In a pair of pruning shears, the moving handle drives the blade by pushing on the flat edge of its 3 mm thick tail, and this part makes that contact. It turns on a 4.9 mm pin between two aluminium walls 8.7 mm apart; from the pin's centre the tail's edge lies 6.5 mm away, and the handle's floor 8.4 mm away on the other side. The force reaches 1,615 N, and the contact travels 19 mm along the tail in each cut, for 10,000 cuts and more in sap and grit. The tail must stay central, and must be found again if the blade has stuck in wood and lifted off. The yearly need is 100,000.

On a 3 mm wide line at 6.5 mm radius, 1,615 N gives a contact pressure of about 1,730 MPa. That needs a hard surface, so the roller is turned from 16MnCr5 bar, case-hardened, ground on bore and track, and nickel-plated.

The track is 13 mm in diameter, as the tail's distance asks, and 4 mm wide, which leaves the tail 0.5 mm each side. Flanges of 15.6 mm keep it there and still clear the handle's floor by 0.6 mm. Their inner edges have a 0.6 mm chamfer, so that a tail which has lifted off is led back in.

The roller is 8 mm wide over the flanges. This fits between the walls with play and spreads the load on the pin: 1,615 / (8 × 4.9) is about 41 MPa, low enough for a greased plain bore of 5 mm. No bearing is needed.

The part in CadQuery (millimetres):

```python
"""Roller."""

import cadquery as cq

PIN_HOLE = 5
ROLLER_D, FLANGE_D, ROLLER_WIDE, TRACK, LEAD_IN, RIM_CHAMFER = 13, 15.6, 8, 4, 0.6, 0.3

track = (
    cq.Workplane("XY")
    .circle(FLANGE_D)
    .circle(ROLLER_D / 2)
    .extrude(TRACK / 2, both=True)
)

roller = (
    cq.Workplane("XY")
    .circle(FLANGE_D / 2)
    .extrude(ROLLER_WIDE / 2, both=True)
    .faces("<Z or >Z")
    .edges()
    .chamfer(RIM_CHAMFER)
    .cut(track)
)

roller = (
    roller.edges("%CIRCLE")
    .edges(cq.selectors.RadiusNthSelector(-1))
    .filter(lambda e: abs(e.Center().z) < TRACK / 2 + 0.1)
    .chamfer(LEAD_IN)  # finds the tail again after a blade has stuck
    .faces(">Z")
    .workplane(origin=(0, 0, 0))
    .hole(PIN_HOLE)
)

result = roller
```
